Four of these carry a rover's light bar, radio and aerial, about 4 kg in all under 5 g shocks, so 48 are needed a year. Each stands on a flat foot at height zero and takes a 4 mm plate on top at 264 mm, with an M8 screw reaching 18 mm into either end; some also hold M5 fittings on their front at 104 and 244 mm or on their back at 213 and 249 mm, and one has to guide a 3 mm cable. Measured from the axis of an arm that turns beside them, their centres are 271 mm ahead and 125 to the side, or 288 ahead and 72 to the side, and the arm's shoulder sweeps a circle of 271 mm radius.

The fittings differ from post to post, but one piece can serve all four if it takes a screw at any height. Slotted 6063 profile does that. It is bought by the bar and sawn to 264 mm, and M5 slot nuts go where they are needed. The same slot, 8.2 mm at its mouth, hides the 3 mm cable.

The arm decides the section. A 30 x 30 mm profile leaves 8 mm between its nearest corner and the shoulder's sweep, while 40 x 40 would leave under 2 mm. The load is small for this section, since four posts share 4 kg.

The profile's 6.8 mm core hole is the right size for M8, so each end is tapped without drilling first. The thread is 22 mm deep for screws that reach 18. The saw cuts must be square, because the end faces set the mast upright.

CAD program (build123d, mm):

```python
"""Mast post."""

from build123d import *

DECK_Z = 408
POST, POST_CORE, POST_SLOT, POST_LIP, POST_ROOM = 30, 6.8, 8.2, 2.2, (16.5, 9)  # slot 8 profile
MAST_FOOT = (38, 20)
BAR_Z = 692
POST_Z = DECK_Z + MAST_FOOT[1]
DOWN = (Align.CENTER, Align.CENTER, Align.MAX)
FLIP = Rot(180, 0, 0)


def outline(*corners):
    """A polygon. A third number chamfers that corner; a negative one rounds it."""
    points = [c[:2] for c in corners]
    area = sum(a[0] * b[1] - b[0] * a[1] for a, b in zip(points, points[1:] + points[:1]))
    with BuildSketch() as sketch:
        Polygon(*(points if area > 0 else points[::-1]), align=None)
        for x, y, size in (c for c in corners if len(c) == 3):
            corner = sketch.vertices().sort_by_distance((x, y, 0))[0]
            chamfer(corner, size) if size > 0 else fillet(corner, -size)
    return sketch.sketch


def drill(places, d, depth, above=0):
    """Holes that go down from each place."""
    with Locations(*[place * Pos(0, 0, above) for place in places]):
        Cylinder(d / 2, depth + above, align=DOWN, mode=Mode.SUBTRACT)


half, (room, depth) = POST / 2, POST_ROOM
slot = [(half + 1, POST_SLOT / 2), (half - POST_LIP, POST_SLOT / 2), (half - POST_LIP, room / 2), (half - 5, room / 2),
        (half - depth, POST_SLOT / 2)]
with BuildPart() as post:
    with BuildSketch():
        RectangleRounded(POST, POST, 2)
        with PolarLocations(0, 4):
            add(outline(*slot, *[(x, -y) for x, y in slot[::-1]]), mode=Mode.SUBTRACT)
        Circle(POST_CORE / 2, mode=Mode.SUBTRACT)
    extrude(amount=BAR_Z - POST_Z)
    drill([FLIP, Pos(0, 0, BAR_Z - POST_Z)], 8, 22)

result = post.part
```
